Top plate of an outdoor axis's carriage, 200 a year. Datum: middle of its upper face; x is travel.

- Gripper: M5 at x 0, ±91, y 0, ±53.5; 6 mm dowels at ±81.5, ±53.5; 6 mm keys on the centreline. Loads: 2,500 N down, 1,500 up, 2,000 sideways.
- Side plates underneath at y ±58 to ±69, from 11 down: M4 at x ±28, ±81.5, ±120.5; 4 mm dowels at ±45; all at y ±63.
- Eight rollers, bore 12, inner ring 18.5 across, width 10, 20.5 down at mid-width. Pins at x ±59.5, ±103.5, y -40.3 fixed, +40.4 eccentric: 13.5 mm shanks, heads 15 x 3.5, sunk.
- Beam ribs within y ±24, 10 down.
- Belt anchors, 17.5 x 25, at x ±63.5 to ±81, M3 at ±70.5, ±78, y ±7.5, pulled outward with 2,120 N. Holders slide beneath; M3 locks at x ±116.5, y ±7.5.
- Wipers on both ends: M2.5 at y ±29.5, ±53.5, 5.5 down.

Almost everything on the carriage is located from this plate, so it is milled from 6061-T6 and anodised. It measures 250 x 138 x 15.5 mm, of which the plate takes 11 mm and the bosses underneath 4.5 mm.

Over the ribs a tunnel 51 mm wide takes off 2 mm, which leaves 1 mm above them. Recesses 4.5 mm deep sink the pin heads 1 mm below the face and leave 6.5 mm of plate. That is enough for a pressed pin, but short for one that must turn. The four eccentric holes therefore get bosses 4.5 mm high, which guide those pins right up to the roller. Each boss tip is 17 mm across, to touch only the roller's inner ring. Set screws from the plate's edge lock them.

The anchors sit in pockets 1.5 mm deep, so a wall takes the belt's pull. Allowing 0.4 mm for a broken edge on the anchor, that is 2,120 / (18 x 1.1) = 107 MPa.

The lock screws pass through slots with 9 mm of travel, for tensioning. The second dowel of each side plate stands in a slot, so small errors in spacing do not bind.

CAD program (CadQuery, mm):

```python
"""Carriage top plate.

Z points up from the underside of the beam's foot: the middle of the plate's upper face lies at (0, 0, 94).
"""

import math
import cadquery as cq

PITCH = {2.5: 0.45, 3: 0.5, 4: 0.7, 5: 0.8, 6: 1}
CORE = {2.5: 2.05, 3: 2.5, 4: 3.3, 5: 4.2, 6: 5}
CLEAR = {2.5: 2.9, 3: 3.4, 4: 4.5, 5: 5.5, 6: 7}
CBORE = {3: 6.5, 4: 7.5, 5: 9, 6: 11}
SINK = {3: 3.3, 4: 4.4, 5: 6, 6: 6.5}
LEAD_IN = 0.4
RIB_Y1 = 24
PEG_DEPTH = 7
STRIP_LIP = 1
STRIP_PLAY = 0.2
TRACK_DEPTH = STRIP_LIP + STRIP_PLAY
BELT_W = 25
CAR_HALF = 125
CAR_Y = 69
CAR_TOP = 94
CAR_T = 11
CAR_SEAM = CAR_TOP - CAR_T
TUNNEL_Y, TUNNEL_Z = 25.5, 85  # clears the ribs
EDGE_SCREW_X = (28, 81.5, 120.5)
EDGE_SCREW_Y = 63
CAR_PEG_X = 45
PEG_D = 4
PEG_SLOT_W, PEG_SLOT_RUN = 4.02, 1  # the second dowel of each pair stands in a slot
LOAD_X, LOAD_Y = 91, 53.5  # M5; the load's screws may go in 12.5 deep
LOAD_PIN_X, LOAD_PIN_D, LOAD_PIN_DEPTH = 81.5, 6, 7
LOAD_KEY_W, LOAD_KEY_DEPTH = 6, 3.5
LONG_KEY_X, LONG_KEY_L, CROSS_KEY_X, CROSS_KEY_L = 66, 19, 50, 21
ROW_Y = 7.5
LOCK_X, LOCK_TRAVEL, LOCK_W = 116.5, 9, 6
ANCHOR_SCREW_X = (70.5, 78)
ANCHOR_X0 = 63.5
ANCHOR_X1 = 81
ANCHOR_R = 3.5
ANCHOR_SUNK = 1.5
ANCHOR_PLAY = 0.05
WIPER_THREAD = 6
WIPER_TOP_SCREWS = [(29.5, 88.5), (53.5, 88.5)]
ROLLER_D = 35
PIN_X_IN, PIN_X_OUT = 59.5, 103.5
RECESS_D = 21
RECESS_DEPTH = 4.5
SHANK_D = 13.5
PIN_HOLE_EDGE = 0.3
SPACER_D = 17
SPACER_T = 4.5
BOSS_D = 21
BOSS_STEP = 0.5
THROW, THROW_SET = 0.5, 10  # eccentricity, and the angle at which the roller touches
GRUB_THREAD = 10
LAND = CAR_T - RECESS_DEPTH
LIFT, REACH = THROW * math.sin(math.radians(THROW_SET)), ROLLER_D / 2 - TRACK_DEPTH
FIXED_Y = RIB_Y1 + REACH
THROWN_Y = FIXED_Y + LIFT
BOTH = (-1, 1)


def both(*values):
    return sorted(s * v for v in values for s in BOTH)


def grid(xs, ys):
    return [(x, y) for x in xs for y in ys]


PIN_XS = both(PIN_X_IN, PIN_X_OUT)
LOAD_HOLES = grid((-LOAD_X, 0, LOAD_X), (-LOAD_Y, 0, LOAD_Y))
LOAD_PINS = grid(both(LOAD_PIN_X), both(LOAD_Y))
TOP_PINS = grid(PIN_XS, (-FIXED_Y, THROWN_Y))
TOP_BOSSES = grid(PIN_XS, [THROWN_Y])
TOP_GRUB_DEPTH = CAR_Y - THROWN_Y

seam = cq.Workplane("XY", origin=(0, 0, CAR_SEAM))
top = cq.Workplane("XY", origin=(0, 0, CAR_TOP))
recess_floor = cq.Workplane("XY", origin=(0, 0, CAR_TOP - RECESS_DEPTH))
underside = cq.Workplane(cq.Plane((0, 0, CAR_SEAM), (1, 0, 0), (0, 0, -1)))
grub_side = cq.Workplane("ZX", origin=(0, CAR_Y, CAR_SEAM + LAND / 2))

plate = seam.box(2 * CAR_HALF, 2 * CAR_Y, CAR_T, centered=(True, True, False)).cut(
    cq.Workplane("XY", origin=(0, 0, CAR_SEAM)).box(
        2 * CAR_HALF, 2 * TUNNEL_Y, TUNNEL_Z - CAR_SEAM, centered=(True, True, False)
    )
)

# the anchors bear on these pockets
pockets = (
    cq.Workplane("XY", origin=(0, 0, TUNNEL_Z))
    .pushPoints([(x, 0) for x in both((ANCHOR_X0 + ANCHOR_X1) / 2)])
    .rect(ANCHOR_X1 - ANCHOR_X0 + 2 * ANCHOR_PLAY, BELT_W + 2 * ANCHOR_PLAY)
    .extrude(ANCHOR_SUNK)
    .edges("|Z")
    .fillet(ANCHOR_R)
)
plate = plate.cut(pockets)

# keyways that locate the load
plate = (
    plate.copyWorkplane(top)
    .pushPoints([(x, 0) for x in both(LONG_KEY_X)])
    .slot2D(LONG_KEY_L, LOAD_KEY_W)
    .cutBlind(-LOAD_KEY_DEPTH)
    .pushPoints([(x, 0) for x in both(CROSS_KEY_X)])
    .slot2D(CROSS_KEY_L, LOAD_KEY_W, 90)
    .cutBlind(-LOAD_KEY_DEPTH)
)

for width, depth in ((LOCK_W, SINK[3]), (CLEAR[3], CAR_T)):
    plate = (
        plate.copyWorkplane(top)
        .pushPoints(grid(both(LOCK_X), both(ROW_Y)))
        .slot2D(LOCK_TRAVEL + width, width)
        .cutBlind(-depth)
    )

# The tip touches only the roller's inner ring.
plate = (
    plate.copyWorkplane(seam)
    .pushPoints(TOP_BOSSES)
    .circle(BOSS_D / 2)
    .extrude(-(SPACER_T - BOSS_STEP))
    .pushPoints(TOP_BOSSES)
    .circle(SPACER_D / 2)
    .extrude(-SPACER_T)
)

plate = (
    plate.copyWorkplane(top)
    .pushPoints(TOP_PINS)
    .hole(RECESS_D, RECESS_DEPTH)
    .copyWorkplane(recess_floor)
    .pushPoints(TOP_PINS)
    .cskHole(SHANK_D, SHANK_D + 2 * PIN_HOLE_EDGE, 90, LAND + SPACER_T)
)

plate = (
    plate.copyWorkplane(top)
    .pushPoints(grid(both(*EDGE_SCREW_X), both(EDGE_SCREW_Y)))
    .cboreHole(CLEAR[4], CBORE[4], SINK[4], CAR_T)
    .pushPoints(grid(both(*ANCHOR_SCREW_X), both(ROW_Y)))
    .cboreHole(CLEAR[3], CBORE[3], SINK[3], CAR_T)
    .pushPoints(LOAD_HOLES)
    .hole(5, CAR_T)
    .pushPoints(LOAD_PINS)
    .cskHole(LOAD_PIN_D, LOAD_PIN_D + 2 * LEAD_IN, 90, LOAD_PIN_DEPTH)
)

# A hole for the first dowel, and for the second a slot that points to the first.
plate = (
    plate.copyWorkplane(underside)
    .pushPoints(grid([-CAR_PEG_X], both(EDGE_SCREW_Y)))
    .cskHole(PEG_D, PEG_D + 2 * LEAD_IN, 90, PEG_DEPTH)
    .pushPoints(grid([CAR_PEG_X], both(EDGE_SCREW_Y)))
    .slot2D(PEG_SLOT_RUN + PEG_SLOT_W, PEG_SLOT_W)
    .cutBlind(-PEG_DEPTH)
    .edges(
        cq.selectors.BoxSelector(
            (CAR_PEG_X - 3, -CAR_Y + 1, CAR_SEAM - 0.1),
            (CAR_PEG_X + 3, CAR_Y - 1, CAR_SEAM + 0.1),
            boundingbox=True,
        )
    )
    .chamfer(LEAD_IN)
)

plate = (
    plate.copyWorkplane(grub_side)
    .pushPoints([(0, x) for x in PIN_XS])
    .cboreHole(4, CLEAR[4], TOP_GRUB_DEPTH - SHANK_D / 2 - GRUB_THREAD, TOP_GRUB_DEPTH)
)

# The thread, and the tap drill three pitches deeper.
for s in BOTH:
    end = cq.Workplane(cq.Plane((s * CAR_HALF, 0, 0), (0, 1, 0), (s, 0, 0)))
    plate = (
        plate.copyWorkplane(end)
        .pushPoints([(side * y, s * z) for side in BOTH for y, z in WIPER_TOP_SCREWS])
        .cboreHole(CORE[2.5], 2.5, WIPER_THREAD, WIPER_THREAD + 3 * PITCH[2.5])
    )

result = plate
```
